- Cross wall in a drone's fuselage, between the fuel tank's bay and the engine bay. It also takes wing lift. Vapour mustn't pass.
- Datum: middle of the fuselage, y sideways, z up from the shell's crease; mm.
- Shell inside: half width 138 at the crease, floor at z −84.
- Wing underside: z 87, closed by foam tape 4 thick.
- Two wing bars, 12 × 12, centred at y ±60, z 70. Each pulls up with about 300 N.
- Two longerons, 18 wide and 10 high, centred at y ±57, z −72.7.
- A plate on the floor, 120 wide, top at z −77.8.
- Lead grommets for 16 holes: y ±121, z 6. Their bore is 13.6, and two leads, 4 and 2.5 thick, run through each. Fuel hose grommet for a 7.5 hole: y 41.5, z 62.
- Fuel filter's foot: two M3 at y ±10, z 62.
- Yearly need: 40.

The wall has to be closed, stiff in its plane and easy to bond, so it is one sheet of 6 mm birch plywood cut by laser. There is no lightening window, because vapour would pass through it.

The top edge is straight at z 84.5. That leaves about 3 mm under the wing, which presses the 4 mm tape by a quarter. Each wing bar passes through a closed square hole with 0.1 mm for glue. Above the hole 8.4 mm of wood remains, and 300 N over two shear faces of 8.4 × 6 mm is 3.0 MPa, before the glue helps.

The lower edge is notched over the floor plate, so the frame stands on it, and the longerons run through their own notches. Holes for grommets and filter screws are cut to size. The hose's grommet closes round the hose. The lead grommets don't close round their leads, which leave most of the 13.6 mm bore open, so each must be filled with fuel-proof sealant once the leads are in. The filter screws are set in the same sealant.

The part in build123d (millimetres):

```python
"""Rear wing frame, drawn flat: x is the brief's y, y is its z, and the thickness runs forward from the rear face at z 0."""

import math
from bisect import bisect
from build123d import *

SIDES = {1: "port", -1: "starboard"}
GLUE = 0.1
CLEAR = {2.2: 2.5, 2.9: 3.2, 3: 3.4, 4: 4.5, 5: 5.5, 6: 6.6}  # clearance holes
PILOT = {2.2: 1.7, 2.9: 2}  # for tapping screws
CHINE_Z, HULL_WALL = 328, 2.2
HULL = [(-315, 110, 85, 86, 0.8), (-250, 125, 86, 86, 0.8), (-165, 140, 97, 86, 0.8), (0, 150, 122, 86, 0.75),
        (120, 150, 133, 86, 0.7), (280, 150, 138, 86, 0.62), (420, 150, 156, 86, 0.56), (570, 144, 166, 86, 0.54),
        (700, 126, 149, 86, 0.54), (800, 102, 114, 82, 0.54), (870, 77, 79, 69, 0.54), (930, 48, 43, 43, 0.54),
        (970, 23, 19, 19, 0.54), (995, 3, 2.5, 2.5, 0.54)]
TAIL_X = HULL[0][0]
BELLY_Z = CHINE_Z - HULL[3][3]
TUMBLEHOME, FLARE, FLAT_BOTTOM, BILGE = 0.74, 0.8, 0.58, 0.85  # shares of the half width, and the bilge's fullness
FRAMES = {"firewall": (TAIL_X, 9, None, None), "rear wing": (-162, 6, 84.5, None), "front wing": (140, 6, 83.5, None),
          "leg": (395, 6, 76, 90), "battery": (598, 4, 18, -34), "nose": (796, 4, 18, -34)}
FRAME_BAND = 18
FRAME_SILL = -58
LEG_SILL = -36  # the leg frame's sill is the beam between the front legs and the shell
FRAME_REAR = sum(FRAMES["rear wing"][:2])
LONGERON_Y, LONGERON_W, LONGERON_H = 57, 18, 10
BACKING_HALF = 60
BACKING_T = 6
LONGERON_Z = BELLY_Z + HULL_WALL + BACKING_T + GLUE  # they lie on the legs' backing plates
FLOOR_T = 3
CRADLE_X, CRADLE_Z, CRADLE_T = (sum(FRAMES["battery"][:2]), FRAMES["nose"][0]), 300, 6
TENON_Y = 40
TENON_W = 30
STOP_Y = 77
STOP_Z = 322
STOP_T = 4
STOP_TENON = 12
SHELF_Z, SHELF_SIZE = 333, (72, 108)
RAIL_Y = 60
RAIL_TOP = 404
RAIL_W = 12
RAIL_H = 12
WAY_Z = 396.5
ROOT_PLUG = (40, 21, 24)
ROOT_PLAY = 0.3
ROOT_SCREWS = [(-15, -17), (15, -17)]
BULKHEAD_WAYS = [(121, 334), (-121, 334)]  # y, z of grommets, which are filled with sealant
COAX_Z = 255
COAX_WAY_D = 8
HOSE_Z = 390
HOSE_Y = 41.5
HOSE_HOLE = 7.5
FILTER_PAD = 5  # between the rear frame and the filter's foot
PACK = (sum(CRADLE_X) / 2, 36, 190, 72, 64)
PACK_Z = CRADLE_Z + CRADLE_T
PACK_PLUG, PACK_POLES = (20, 42, 22), {1: 52, -1: 32}  # width, height and length of each half; its poles over the pack's floor
UNITS = {"Ignition unit": (-244, -22, 70, 40, 22), "Rectifier": (-244, 22, 70, 40, 24), "Fuel filter": (FRAME_REAR + FILTER_PAD, 0, 16, 36, 18),
         "Servo regulator": (275, 76, 60, 36, 18), "Main fuse": (451, -36, 68, 36, 22), "Contactor": (451, 36, 68, 40, 22),
         "Radio": (556, 0, 52, 84, 22)}
ENGINE_Z, ENGINE_BOLTS = 357, [(y, z) for y in (-40, 40) for z in (-35, 35)]
FIREWALL_WAYS = [(-47, 0), (47, 0), (8, 41)]
GROMMET_D = 16
THROTTLE_AT = (-44, -22, 62)  # the lever's hub on the engine
BRACKET_T = 3
BRACKET_TENON = (-35, -17)
TRUNK_Y = 30
SERVO_LUG_Y = (13, 15)


def through(rows, x):
    """The row at x on smooth curves through the given rows, which never overshoot them."""
    rates = [[(v - u) / (b[0] - a[0]) for u, v in zip(a, b)] for a, b in zip(rows, rows[1:])]
    ways = [rates[0], *([2 * p * q / (p + q) if p * q > 0 else 0 for p, q in zip(a, b)] for a, b in zip(rates, rates[1:])), rates[-1]]
    k = min(max(bisect([r[0] for r in rows], x) - 1, 0), len(rows) - 2)
    h = rows[k + 1][0] - rows[k][0]
    t = (x - rows[k][0]) / h
    return [(1 + 2 * t) * (1 - t) ** 2 * a + t * (1 - t) ** 2 * h * p + t * t * (3 - 2 * t) * b + t * t * (t - 1) * h * q
            for a, b, p, q in zip(rows[k], rows[k + 1], ways[k], ways[k + 1])]


def row_at(rows, x, wall=0.0, sizes=3):
    """The row at x, less a wall that is measured square to the surface."""
    a, row, b = (through(rows, x + dx) for dx in (-0.5, 0, 0.5))
    return [x, *(row[i] - wall * math.hypot(1, b[i] - a[i]) for i in range(1, sizes + 1)), *row[sizes + 1:]]


def curve(*points):
    return Edge.make_line(*points) if len(points) == 2 else Edge.make_bezier(*points)


def quarter(half, high, full, shoulder=1.0, flat=0.0):
    """Bezier points of a section's quarter, from the crease to the crown or to the edge of a flat."""
    return [(half, 0), (half * (1 - full * (1 - shoulder)), high * full), (half * (flat + full * (shoulder - flat)), high), (half * flat, high)]


def hull_quarter(x, side, wall=0.0):
    _, half, high, deep, full = row_at(HULL, x, wall)
    bilge = BILGE + 0.005 * wall  # keeps the wall from swelling in the corner
    return quarter(half, high, full, TUMBLEHOME) if side > 0 else quarter(half, -deep, bilge, FLARE, FLAT_BOTTOM)


def holes(d, points):
    """Round holes in the sketch that is being drawn."""
    with Locations(*points):
        Circle(d / 2, mode=Mode.SUBTRACT)


def window(middle, size, radius):
    with Locations(middle):
        RectangleRounded(*size, radius, mode=Mode.SUBTRACT)


def frame_outline(x, wall):
    """The fuselage's section inside that wall, with y across and the crease on the x axis."""
    top, bottom = hull_quarter(x, 1, wall), hull_quarter(x, -1, wall)
    left = lambda points: [(-y, z) for y, z in points]
    return Face(Wire([curve(*top), curve(*left(top)[::-1]), curve(*left(bottom)), curve(left(bottom)[-1], bottom[-1]), curve(*bottom[::-1])]))


BRACKET_Y, PACK_PLUG_Z = THROTTLE_AT[1] + SERVO_LUG_Y[1] + BRACKET_T, sum(PACK_POLES.values()) / 2


def frame_screws(name):
    """Holes that are drilled in a wing frame: for the fuel filter, or for the root sockets."""
    if name == "rear wing":
        return CLEAR[3], [(y, HOSE_Z - CHINE_Z) for _, y in unit_screws("Fuel filter")]
    return PILOT[2.9], [p for side in SIDES for p in shifted((side * TRUNK_Y, WAY_Z - CHINE_Z), ROOT_SCREWS)]


def bracket_mortise():
    """In the firewall; its round ends lie beyond the tenon, and fill with glue."""
    (low, high), wide = BRACKET_TENON, BRACKET_T + GLUE
    with BuildSketch() as mortise:
        with Locations((BRACKET_Y - BRACKET_T / 2, ENGINE_Z - CHINE_Z + THROTTLE_AT[2] + (low + high) / 2)):
            SlotCenterToCenter(high - low, wide, 90)
    return mortise.sketch


def unit_screws(name):
    """Two tapped holes under each box, about its middle."""
    length, width = UNITS[name][2:4]
    return [(side * (length / 2 - 8), 0) if length > width else (0, side * (width / 2 - 8)) for side in SIDES]


def shifted(middle, points):
    return [(middle[0] + x, middle[1] + y) for x, y in points]


name = "rear wing"

x, thick, top, opening = FRAMES[name]
sill = LEG_SILL if name == "leg" else FRAME_SILL
narrow = min(x, x + thick, key=lambda at: sum(through(HULL, at)[1:4]))
with BuildSketch() as inside:
    if opening:
        add(frame_outline(narrow, HULL_WALL + FRAME_BAND))
        with Locations((0, (opening + sill) / 2)):
            Rectangle(400, opening - sill, mode=Mode.INTERSECT)
with BuildPart() as plate:
    with BuildSketch():
        add(frame_outline(narrow, HULL_WALL + GLUE / 2))
        if opening:
            add(inside.sketch, mode=Mode.SUBTRACT)
        if top:
            split(bisect_by=Plane.XZ.offset(-top), keep=Keep.TOP)
            with Locations(*[(side * LONGERON_Y, LONGERON_Z + LONGERON_H / 2 - CHINE_Z) for side in SIDES]):
                Rectangle(LONGERON_W + GLUE, LONGERON_H + GLUE, mode=Mode.SUBTRACT)
        else:
            holes(CLEAR[5], [(y, ENGINE_Z - CHINE_Z + z) for y, z in ENGINE_BOLTS])
            holes(GROMMET_D, [(y, ENGINE_Z - CHINE_Z + z) for y, z in FIREWALL_WAYS])
            add(bracket_mortise(), mode=Mode.SUBTRACT)
        if name in ("rear wing", "leg"):
            with Locations((0, LONGERON_Z - CHINE_Z)):
                Rectangle(2 * BACKING_HALF + GLUE, 20, align=(Align.CENTER, Align.MAX), mode=Mode.SUBTRACT)
        if name == "leg":
            window((0, COAX_Z - COAX_WAY_D / 2 - CHINE_Z), (COAX_WAY_D, 2 * COAX_WAY_D), 3)
        if name == "battery":
            for side in SIDES:
                window((side * PACK[1], PACK_Z + PACK_PLUG_Z - CHINE_Z), [size + 4 for size in PACK_PLUG[:2]], 4)
        if "wing" in name:
            holes(GROMMET_D, [(y, z - CHINE_Z) for y, z in BULKHEAD_WAYS])
            holes(*frame_screws(name))
            with Locations(*[(side * RAIL_Y, RAIL_TOP - RAIL_H / 2 - CHINE_Z) for side in SIDES]):
                Rectangle(RAIL_W + GLUE, RAIL_H + GLUE, mode=Mode.SUBTRACT)
        if name == "rear wing":
            holes(HOSE_HOLE, [(HOSE_Y, HOSE_Z - CHINE_Z)])
        if name == "front wing":
            for side in SIDES:
                window((side * TRUNK_Y, WAY_Z - CHINE_Z), [size + 2 * ROOT_PLAY for size in ROOT_PLUG[:2]], 3)
        if name in ("battery", "nose"):
            mortises = [((side * y, z), size) for side in SIDES for y, z, size in ((TENON_Y, CRADLE_Z + CRADLE_T / 2, (TENON_W, CRADLE_T)),
                                                                                   (STOP_Y, STOP_Z, (STOP_T, STOP_TENON)))]
            for (y, z), (width, height) in mortises + [((0, SHELF_Z + FLOOR_T / 2), (SHELF_SIZE[1], FLOOR_T))] * (name == "nose"):
                with Locations((y, z - CHINE_Z)):
                    Rectangle(width + GLUE, height + GLUE, mode=Mode.SUBTRACT)
    extrude(amount=thick)

result = plate.part
```
